A hire wheelchair's drive wheels have motor and gears sealed in the hub. Punctures must be mended without opening that hub, so the tyre's outer side needs a removable shoulder. Design that piece; 6,000 a year.

- Datum: the wheel's axis and the outer end of the bead seat, which has a radius of 101.5 outside and 98.7 inside.
- Tyre 57-203 with tube; its rim flange stands to radius 111.
- Twelve M4 threads at radius 92.5, every 30° from 15°, in faces 1.5 below the datum plane.
- At 60° a slot 10 wide runs 17.5 deep through the seat, for the valve to slide out. The tube must not bulge into it.
- A cap begins 4 above the datum plane.
- At 2.5 bar the bead pushes outwards with about 4.5 kN in all.
- Wet, salted streets.

The piece is a flange that comes off. It is a ring out to radius 111 mm, 3.5 mm thick to stay under the cap, die-cast in A380 and powder-coated. A spigot 1.5 mm deep, of radius 98.5, centres it in the seat's 98.7.

Twelve lugs, 5 mm thick and 16 mm wide, reach inwards to the screws. Each carries 4,500 / 12 = 375 N of the bead's push. The bead bears near radius 106, so the lug levers about its inner edge, at radius 88, and the screw sees about 375 × 18 / 4.4 = 1.5 kN. M4 holds that. The lug needs its width: at its hole it bends with 375 × (106 − 92.5) = 5,060 N mm. A lug 8.8 mm wide would seat the screw's head, but its section of (8.8 − 4.7) × 5² / 6 = 17 mm³ gives about 300 MPa, and A380 yields at about 160. At 16 mm the section is 47 mm³, which gives about 110 MPa. The lugs' outer ends are square and stop at 97.5, inside the spigot's radius of 98.5: round ends, begun where the lug meets the ring near 95, would reach 103 and foul the seat.

A tongue 8.8 mm wide and 17 mm long stands at 60° and fills the valve's slot level with the seat, so the tube meets gaps of 0.6 mm beside it, which the tongue's 1 mm corner radii open to 1.6 mm at the surface. It also means that the ring fits in one position only.

The holes are cored at 4.7 mm and everything draws along the axis, so nothing is machined.

The flange's edge toward the tyre, at radius 111, has a radius of 1 mm. The die parts beyond it, 1.5 mm above the datum plane, and the flash is trimmed there: a sharp edge on the parting line would chafe the sidewall.

A tyre still under pressure throws the ring off with 4.5 kN as the screws come out. So "LET AIR OUT FIRST" is cast on the outer face, in letters 5 mm high and raised 0.3 mm. They end 3.8 mm above the datum plane, still under the cap's 4.

CAD program (FreeCAD, mm):

```python
"""Rim ring. The rim's outer flange: with it off, tyre and tube slide from the seat, and the gear case stays shut. Its tongue closes the valve's way. Z runs outward along the wheel's axis; the datum plane, at the seat's outer end, is Z = 303.5 (RIM_END)."""

import math
import FreeCAD as App
import Part
from FreeCAD import Vector


def polar(r, angle):
    return r * math.cos(math.radians(angle)), r * math.sin(math.radians(angle))


def ring(r, count, start=0):
    return [polar(r, start + 360 * k / count) for k in range(count)]


def box(x0, x1, y0, y1, r, r_end=None):
    return [(x0, y0, r), (x1, y0, r_end or r), (x1, y1, r_end or r), (x0, y1, r)]


REAR_W = 286
FLANGE_SCREWS = ring(92.5, 12, 15)
BEAD_R = 101.5
FLANGE_R = 111
RIM_HALF = 17.5
ORIGIN, UP = Vector(0, 0, 0), Vector(0, 0, 1)


def outline(points, inset=0.0, z=0.0):
    """A closed wire of lines and tangent arcs through points (x, y, radius), anticlockwise, moved in by inset."""
    corners = []
    for a, p, b in zip(points[-1:] + points[:-1], points, points[1:] + points[:1]):
        corner = Vector(p[0], p[1], z)
        back = (Vector(a[0], a[1], z) - corner).normalize()
        onward = (Vector(b[0], b[1], z) - corner).normalize()
        inward = (back + onward).normalize()
        half = back.getAngle(onward) / 2
        r = p[2] - inset if p[2] else 0
        corner = corner + inward * (inset / math.sin(half))
        reach = r / math.tan(half)
        corners.append((corner + back * reach, corner + inward * (r / math.sin(half) - r), corner + onward * reach))
    edges = []
    for p, arc, following in zip(points, corners, corners[1:] + corners[:1]):
        if p[2]:
            edges.append(Part.Arc(*arc).toShape())
        edges.append(Part.LineSegment(arc[2], following[0]).toShape())
    return Part.Wire(edges)


def slab(points, z0, z1, draft=1):
    """The outline drawn from z0 to z1, narrowing by the draft."""
    lean = abs(z1 - z0) * math.tan(math.radians(draft))
    return Part.makeLoft([outline(points, 0, z0), outline(points, lean, z1)], True, True)


def turned(profile):
    """A profile of (radius, z) or (radius, z, corner radius) turned about the Z axis."""
    wire = outline([(*p, 0)[:3] for p in profile]).rotated(ORIGIN, Vector(1, 0, 0), 90)
    return Part.Face(wire).revolve(ORIGIN, UP, 360)


def peg(at, d, z0, z1, draft=1):
    """A core pin, d across at z0, narrowing toward z1."""
    lean = abs(z1 - z0) * math.tan(math.radians(draft))
    return Part.makeCone(d / 2, d / 2 - lean, abs(z1 - z0), Vector(at[0], at[1], z0), Vector(0, 0, z1 - z0))


def strokes(path, z0, z1, width, draft=10):
    """Bars with square ends along a path, for cast letters."""
    bars = []
    half, height = width / 2, z1 - z0
    lean = height * math.tan(math.radians(draft))
    for a, b in zip(path, path[1:]):
        end = math.dist(a, b) + half
        # A wedge narrows along Y, so it is stood up
        bar = Part.makeWedge(-half, 0, -half, lean - half, lean - half, end, height, half, half - lean, end - lean)
        angle = math.degrees(math.atan2(b[1] - a[1], b[0] - a[0]))
        bar.Placement = App.Placement(Vector(a[0], a[1], z0), App.Rotation(UP, angle) * App.Rotation(Vector(1, 0, 0), 90))
        bars.append(bar)
    return bars


RIM_END = REAR_W + RIM_HALF
LUG_T = 5
LUG_WIDE = 16  # at 8.8 the bead's push would bend the lugs past their yield
VALVE_ANGLE = 60
WARNING = "LET AIR OUT FIRST"
LETTERS = {  # paths of the strokes, on a grid two steps wide and two high
    " ": [], "A": [[(0, 0), (0, 2), (2, 2), (2, 0)], [(0, 1), (2, 1)]], "E": [[(2, 0), (0, 0), (0, 2), (2, 2)], [(0, 1), (1.6, 1)]],
    "F": [[(0, 0), (0, 2), (2, 2)], [(0, 1), (1.6, 1)]], "I": [[(1, 0), (1, 2)]], "L": [[(0, 2), (0, 0), (2, 0)]],
    "O": [[(0, 0), (2, 0), (2, 2), (0, 2), (0, 0)]], "R": [[(0, 0), (0, 2), (2, 2), (2, 1), (0, 1)], [(1, 0.85), (1.9, 0.1)]],
    "S": [[(2, 2), (0, 2), (0, 1), (2, 1), (2, 0), (0, 0)]], "T": [[(0, 2), (2, 2)], [(1, 2), (1, 0)]], "U": [[(0, 2), (0, 0), (2, 0), (2, 2)]]}

top, pilot = RIM_END + 3.5, BEAD_R - 3

# The edge toward the tyre is round, and the die parts beyond it
flange = turned([(pilot - 3.2, top - LUG_T), (pilot - 0.1, top - LUG_T), (pilot, RIM_END), (FLANGE_R - 0.05, RIM_END, 1),
                 (FLANGE_R, RIM_END + 1.5), (FLANGE_R - 0.1, top, 1.5), (pilot - 3.05, top)])
lug = slab(box(pilot - 10.4, pilot - 1, -LUG_WIDE / 2, LUG_WIDE / 2, 4, 1), top - LUG_T, top)
lugs = [lug.rotated(ORIGIN, UP, math.degrees(math.atan2(at[1], at[0]))) for at in FLANGE_SCREWS]
tongue = slab(box(pilot - 0.6, BEAD_R - 0.1, -4.4, 4.4, 1), RIM_END, REAR_W + 0.5).rotated(ORIGIN, UP, VALVE_ANGLE)
flange = flange.multiFuse(lugs + [tongue])
flange = flange.cut([peg(at, 4.7, top, top - LUG_T) for at in FLANGE_SCREWS])

letters = []
for k, letter in enumerate(WARNING):
    for path in LETTERS[letter]:
        # 5 high, from radius 102 to 107
        for bar in strokes([(1.2 * x - 1.2, 102.4 + 2.1 * y) for x, y in path], top, top + 0.3, 0.8):
            letters.append(bar.rotated(ORIGIN, UP, VALVE_ANGLE - 90 + 2.5 * (8 - k)))
flange = flange.multiFuse(letters).removeSplitter()

result = flange
Part.show(result)
```
